A teach pendant hangs by two pegs on a sloping steel plate, and its lower half leans on two posts. This is one post.

1. Datum: the plate's upper face and centre, x toward the pendant's lower edge.
2. The plate is 6 mm thick, of weldable steel. It has a slot 16.4 mm along x and 4.4 mm across, centred at x = 45 mm and 86.5 mm to the side.
3. The pendant's flat back lies 52 mm above the plate. A hump on that back, 168 mm wide, passes between the two posts and must not rub. On its pegs the pendant can shift 0.5 mm to either side.
4. The pendant weighs 1.6 kg. Someone may press the screen with 100 N right over one post.
5. The back is plastic and must not be scratched by corners.
6. 6,000 a year.

The slot calls for 4 mm sheet, so the post is a flat piece of S235, laser cut, with no bending. A tab 16 mm wide and 5 mm deep stands in the slot. It places the post for welding and ends 1 mm short of the plate's underside.

The foot is 24 mm wide, which gives shoulders on both sides of the tab to set the height and take the weld. The post narrows to 14 mm at the top, 52 mm up. Its two upper corners are rounded to 3 mm for the pendant's sake, which leaves an 8.5 mm flat. A 100 N press there gives 100 / (8.5 × 4) = 3 MPa.

Centred in its slot, the post's inner face lies 84.5 mm from the middle and the hump's side 84 mm, so they clear by 0.5 mm. That is too little: the post can stand 0.2 mm further in and the pendant can shift by 0.5 mm, so the hump can rub, with 0.2 mm of overlap. So the plate's designer is asked to move the two slots for the posts out from 86.5 to 88.5 mm before any post is welded in. That puts the post's inner face 86.5 mm from the middle and leaves 1.8 mm at worst. The slots keep their size and their place along x, so the post fits them unchanged. One shape serves left and right.

The model, in CadQuery:

```python
"""Pendant rest, drawn lying flat: x is the plate's, y is the height above the plate's upper face, and z runs through the sheet."""

import cadquery as cq

END_PLATE_T = 6
LUG_T = 4
LUG_TAB_W = 16
PENDANT_LIFT = 52
REST_X, REST_W, REST_TOP_W = 45, 24, 14  # the post's middle along x, its width at the foot and at the top


def plate_tab(middle):
    """The corners of a tab that stands in a slot of the pendant plate."""
    near, far, tip = middle - LUG_TAB_W / 2, middle + LUG_TAB_W / 2, 1 - END_PLATE_T
    return [(near, 0), (near, tip), (far, tip), (far, 0)]


def make_pendant_rest():
    return (
        cq.Workplane("XY")
        .polyline([
            (REST_X - REST_W / 2, 0), *plate_tab(REST_X), (REST_X + REST_W / 2, 0),
            (REST_X + REST_TOP_W / 2, PENDANT_LIFT), (REST_X - REST_TOP_W / 2, PENDANT_LIFT),
        ])
        .close()
        .extrude(LUG_T)
        .edges("|Z and >Y")
        .fillet(3)
    )


result = make_pendant_rest()
```
